Design the arm that carries a rear motor of a quadcopter, 2,000 a year for left and right. Measured in mm from the craft's midpoint, x outward and y rearward, the motor's axis is at (68.5, 53.5). The motor has four M2 threads on a 12 mm circle, at 45° to the arm's line, and a 4 mm clip that hangs below its foot. A soft landing foot is pushed over the arm's outer end; its slot narrows from 6.8 mm wide, 6.6 mm beyond the motor's axis, to 1.8 mm at 12 mm. In the body the arm lies between two flat plates, with M2 screws at (22.2, -5.8) and (4.5, -22). Another M2 screw, at (10, -17), holds the circuit boards and must stay in place when the arm is pulled out along x. The front arm's root ends at y = -29.1, and the opposite arm's at x = -0.1. It must take 60 N at the motor, up or down, without staying bent, and weigh little.

The outer body screw is 75.2 mm from the motor, so 60 N makes 4.5 N·m at a section that also has a hole in it. With 7 mm width, a 2.2 mm hole and 3.6 mm thickness, the section modulus is 4.8 × 3.6² / 6 = 10.4 mm³ and the stress 435 MPa. That calls for 7075-T6, which yields near 500. At 3 mm thickness it would reach 627 MPa and bend.

Toward the motor the moment falls, so the arm tapers to 6 mm and then spreads into four ears round the screws. Beyond them a narrowing tip, which ends 12 mm from the motor's axis, fills the landing foot's slot. A 4.8 mm hole clears the clip. At the root a slot 2.2 mm wide, open toward the middle of the craft, straddles the boards' screw and lets the arm slide out. The root's end faces stop 0.1 mm short of the joint lines, so that in a crash the arms bear on each other.

The shape is milled straight through flat plate, so the same piece turned over fits the other side.

The model, in CadQuery:

```python
"""Rear arm."""

import math

import cadquery as cq

ARM_T = 3.6
M2_CLEAR = 2.2
MOTOR_AT = {"front": (74, -53.5), "rear": (68.5, 53.5)}
SWEEP = {"front": -16, "rear": 52}
ROOT_SCREW = {"front": 54.5, "rear": 75.2}  # from the motor, along the arm
INNER_SCREW = {"front": (4.5, -33), "rear": (4.5, -22)}  # x and y from the craft's midpoint
ARM_W, ARM_ROOT_W = 6, 7
WAIST_X = 15.3
BUTT_Y, BUTT_GAP, FINGER_X = -29, 0.1, 7
SLOT_R = 0.8
BOLT_CIRCLE = 12
STACK_Y = -27
STACK_HOLES = 20


def outline(corners):
    """A closed profile through corners (x, y) or (x, y, radius)."""
    points = [cq.Vector(*c[:2]) for c in corners]
    profile = cq.Workplane("XY")
    for i, (corner, point) in enumerate(zip(corners, points)):
        radius = corner[2] if len(corner) > 2 else 0
        back = (points[i - 1] - point).normalized()
        ahead = (points[(i + 1) % len(points)] - point).normalized()
        half = back.getAngle(ahead) / 2
        start = point + back * (radius / math.tan(half))
        profile = profile.lineTo(start.x, start.y) if i else profile.moveTo(start.x, start.y)
        if radius:
            middle = point + (back + ahead).normalized() * (radius / math.sin(half) - radius)
            end = point + ahead * (radius / math.tan(half))
            profile = profile.threePointArc((middle.x, middle.y), (end.x, end.y))
    return profile.close()


def in_arm(end, x, y, *radius):
    """A point of the frame's plan in the coordinates of a left arm."""
    dx, dy = x - MOTOR_AT[end][0], y - MOTOR_AT[end][1]
    c, s = math.cos(math.radians(SWEEP[end])), math.sin(math.radians(SWEEP[end]))
    return (dx * c + dy * s, dy * c - dx * s, *radius)


MOTOR_HOLES = [(BOLT_CIRCLE / 2 * math.cos(math.radians(a)), BOLT_CIRCLE / 2 * math.sin(math.radians(a))) for a in (45, -45, 135, -135)]
EAR = {end: ROOT_SCREW[end] - 3.2 for end in MOTOR_AT}  # where the plates end on each arm
ARM_PAD = [(-7, ARM_W / 2, SLOT_R), (-6.4, 6.4, 1.9), (-2.4, 6.4, 1.9), (0, 4.4, 1.3), (2.4, 6.4, 1.9), (6.4, 6.4, 1.9), (6.6, 3.4, SLOT_R), (12, 0.9, 0.8)]


def arm(end, root):
    """An arm about its motor's axis, +x outward. The right one is the same piece turned over."""
    half = ARM_ROOT_W / 2
    edge = [*ARM_PAD, *[(u, -v, r) for u, v, r in ARM_PAD[::-1]], (-EAR[end], -half, 0), *[in_arm(end, *p) for p in root], (-EAR[end], half, 0)]
    return (
        outline(edge)
        .extrude(ARM_T)
        .pushPoints([*MOTOR_HOLES, (-ROOT_SCREW[end], 0), in_arm(end, *INNER_SCREW[end])])
        .circle(M2_CLEAR / 2)
        .cutThruAll()
        .pushPoints([(0, 0)])
        .circle(2.4)  # relief for the shaft's clip
        .cutThruAll()
    )


def fork(way, finger, heel):
    """A slot round the stack screw, so that an arm slides out sideways with the boards in place."""
    x, y, half = STACK_HOLES / 2 + M2_CLEAR / 2, STACK_Y + way * STACK_HOLES / 2, way * M2_CLEAR / 2
    return [(FINGER_X, finger, SLOT_R), (FINGER_X, y + half, SLOT_R), (x, y + half, 1), (x, y - half, 1), (heel, y - half, 1)]


butt = BUTT_Y + BUTT_GAP

result = arm("rear", [(WAIST_X, -20.4, 2), (WAIST_X, butt, 0.5), (BUTT_GAP, butt, 0.5), (BUTT_GAP, -21.5, 1), *fork(1, -13.8, 3.5)[::-1], (11.6, -13.8, 2)])
```
